One of two paired levers in a hand-held bolt cutter, this part turns on a 4.9 mm pin at the origin (x back toward the hand, y away from the other lever) and pushes a 4 mm thick jaw tail outward through a second 4.9 mm pin at (−17, 12.25), whose 4 mm end is riveted into it on the underside. Its partner comes from the same tools, lies turned over about x and shares the first pin, with a spring coil 3.7 mm long between them; the two must stop each other at 17° of opening each. The hand presses with 400 N at x = 78, a moulded grip pushed on from the rear must stay on, and a stop block, 7 mm wide and 3 mm thick with its face at y = 5.4, sits at x = 30.5 and takes 1 kN; 100,000 are needed a year.

The lever must straddle the jaw tail to load it squarely, so it is a channel folded from 2 mm S355 sheet, 4.2 mm wide inside. It is blanked to its outline in the flat, embossed, folded and reamed in line.

Two equal channels would collide at the shared pin. One ear is therefore embossed outward by 2.2 mm, a sheet thickness and 0.2 mm of clearance, and passes over the partner's plain ear. The coil fits between.

Noses of about 6.7 mm radius round the front pin meet their partners at 17°, so opening needs no extra stop. The lower wall's hole there is 4 mm for the riveted end; the others are 5 mm.

The stop block rests on the floor of a dovetail notch in both walls. That is the weakest section, with about 160 MPa under the hand's 400 N. Behind it the walls' edges rake by 3.5° and carry 22 barbs, 0.4 mm high, so each bites fresh plastic as the grip goes on.

The model, in FreeCAD:

```python
"""Handle."""

import FreeCAD as App
import Part
from FreeCAD import Vector
from math import radians, sin, tan

JAW_T = 4
EYE = (56.5, 12.25)
HOLE_D = 5
SHEET, BEND_R = 2, 1.6
GAP = JAW_T + 0.2  # inside the channel
WALL_Z = GAP / 2 + SHEET
BACK, BACK_START, MOUTH = 21.8, -13, 7
TAIL, NOSE_R, EAR_R = (-17, EYE[1]), 6.7, 6
NOSE = [(BACK_START, TAIL[1] + NOSE_R, 1), (TAIL[0] - NOSE_R, TAIL[1] + NOSE_R, 6.5), (TAIL[0] - NOSE_R, 6.75, 6.5)]
EAR = [(-EAR_R, 3.4, 1.5), (-EAR_R, -EAR_R, 5.5), (0.5, -EAR_R, 2), (16, MOUTH, 22)]
SHANK_START, SHANK_END, SHANK_EDGE, SHANK_RAKE = 36.5, 104, 8.6, 3.5  # inside the grip
BARBS = range(46, 97, 5)  # along both edges of the shank; its rake gives each one fresh plastic to bite
BARB_H = 0.4
BARB = [(0, 0), (0, -BARB_H), (1, -BARB_H), (3, 0)]  # square in front, a ramp behind
EAR_LIFT, EAR_SLOPE, EAR_BEND_R = SHEET + 0.2, 40, 1  # one ear is embossed to pass over the other handle
EMBOSS = [(-11.5, -16, 6), (30, -16, 6), (30, -2, 6), (-11.5, 21, 11)]
FORM_EDGE, FORM_EXTRA = -20, 5  # how far the channel's form runs past its outline
TENON = 4
FAR_HOLES = (-1, {TAIL: TENON, (0, 0): HOLE_D})
STOP_X, STOP_FACE = 30.5, 5.4
BLOCK_W, BLOCK_T = 7, 3  # the stop block lies on the floor of a notch in both walls
UNDERCUT = 0.5
DOVETAIL = [(STOP_X + s * x, y, 0.3) for s in (-1, 1)
            for x, y in ((BLOCK_W / 2, MOUTH), (BLOCK_W / 2 + UNDERCUT, STOP_FACE + BLOCK_T))[::-s]]
GRIP = [((30, 7.4), (24.8, 30), 6.6, 6.6, 1.6),
        ((31, 7.4), (25.4, 32.4), 7.6, 7.5, 2.2),
        ((33, 7.4), (28, 33.8), 8, 7.8, 2.6),
        ((35.5, 7.4), (31, 32), 7.8, 7.8, 3),
        ((38, 7.5), (32.7, 27.8), 7.5, 7.6, 3.5),
        ((41.5, 7.6), (36, 25.3), 7.2, 7.4, 4.2),
        ((47, 7.8), (44, 25), 6.8, 7.4, 5.2),
        ((56, 8.2), (55, 24.9), 6.5, 7.7, 6),
        ((72, 9), (72, 24.7), 6.4, 7.8, 6.2),
        ((90, 10), (90, 24.4), 6.4, 7.7, 6.2),
        ((103, 10.5), (105, 24), 6.4, 7.5, 6.2),
        ((110, 10.4), (113.5, 23), 6.3, 7.1, 5.8),
        ((114, 10), (119, 20.6), 6.3, 6.7, 4.6),
        ((116, 9.5), (121.7, 17.2), 6.2, 6.3, 3.5)]
MIDDLE = max(row[2] for row in GRIP)  # the grip's greatest half thickness; here it only takes the outline and the holes right through the walls


def outline(corners):
    """The wire round a list of corners."""
    points = [Vector(x, y, 0) for x, y, _ in corners]
    bends = []
    for i, (_, _, radius) in enumerate(corners):
        corner = points[i]
        if radius:
            back = (points[i - 1] - corner).normalize()
            ahead = (points[(i + 1) % len(points)] - corner).normalize()
            half = back.getAngle(ahead) / 2
            bends.append((corner + back * (radius / tan(half)),
                          corner + (back + ahead).normalize() * (radius / sin(half) - radius),
                          corner + ahead * (radius / tan(half))))
        else:
            bends.append((corner,))
    edges = []
    for i, bend in enumerate(bends):
        edges.append(Part.LineSegment(bends[i - 1][-1], bend[0]).toShape())
        if len(bend) == 3:
            edges.append(Part.Arc(*bend).toShape())
    return Part.Wire(edges)


def channel_section(inset):
    """The channel across x = BACK_START, filled in from its back to y = FORM_EDGE, and smaller by inset."""
    y, z, r = BACK - inset, WALL_Z - inset, BEND_R + SHEET - inset
    section = outline([(FORM_EDGE, -z, 0), (y, -z, r), (y, z, r), (FORM_EDGE, z, 0)])
    section.Placement = App.Placement(Vector(BACK_START, 0, 0), App.Rotation(Vector(1, 1, 1), 120))  # x to y, y to z
    return Part.Face(section)


def shank_edge(x):
    return SHANK_EDGE + (x - SHANK_START) * tan(radians(SHANK_RAKE))


def channel_form(inset):
    """All that lies within the channel's outside (inset 0) or inside (inset SHEET)."""
    start, end = TAIL[0] - NOSE_R - FORM_EXTRA, SHANK_END + FORM_EXTRA
    section = channel_section(inset)
    trough = section.extrude(Vector(end - BACK_START, 0, 0))
    run_out = section.extrude(Vector(start - BACK_START, FORM_EXTRA, 0))  # the bend runs out, so the noses stay flat
    emboss = outline(EMBOSS)
    if inset:
        emboss = emboss.makeOffset2D(-inset * tan(radians(EAR_SLOPE / 2)))
    top = emboss.makeOffset2D(-EAR_LIFT / tan(radians(EAR_SLOPE)))
    ear = Part.makeLoft([emboss.translated(Vector(0, 0, WALL_Z - inset)),
                         top.translated(Vector(0, 0, WALL_Z - inset + EAR_LIFT))], True, True)
    form = trough.fuse([run_out, ear]).removeSplitter()
    crown = max(form.Faces, key=lambda face: face.CenterOfMass.z)
    form = form.makeFillet(EAR_BEND_R + SHEET - inset, crown.Edges)
    wall = next(face for face in form.Faces if len(face.Wires) > 1)
    foot = min(wall.Wires, key=lambda wire: wire.Length)
    return form.makeFillet(EAR_BEND_R + inset, foot.Edges)


def wall_corners():
    """A wall's outline, from the back round the nose and the ear to the shank's end, which has a lead-in for the grip."""
    step = [(SHANK_START - 0.5, MOUTH, 0.8), (SHANK_START, SHANK_EDGE, 0.8)]
    barbs = [(along + x, shank_edge(along + x) + y, 0) for along in BARBS for x, y in BARB]
    end = [(SHANK_END - 3, shank_edge(SHANK_END - 3), 4), (SHANK_END, shank_edge(SHANK_END) + 1, 1)]
    return [*NOSE, *EAR, *DOVETAIL, *step, *barbs, *end]


def channel():
    walls = Part.Face(outline([*wall_corners(), (SHANK_END, BACK + 1, 0), (BACK_START, BACK + 1, 0)]))
    walls = walls.translated(Vector(0, 0, -MIDDLE)).extrude(Vector(0, 0, 2 * MIDDLE))
    return channel_form(0).cut(channel_form(SHEET)).common(walls)


def handle(down, lower_holes):
    """The holes are smaller in the lower wall (z has the sign of down) where it takes a rivet's tenon."""
    lever = channel()
    for centre, diameter in lower_holes.items():
        origin = Vector(*centre, 0)
        lever = lever.cut(Part.makeCylinder(HOLE_D / 2, MIDDLE, origin, Vector(0, 0, -down)))
        lever = lever.cut(Part.makeCylinder(diameter / 2, MIDDLE, origin, Vector(0, 0, down)))
    return lever.removeSplitter()


result = handle(*FAR_HOLES)
Part.show(result)
```
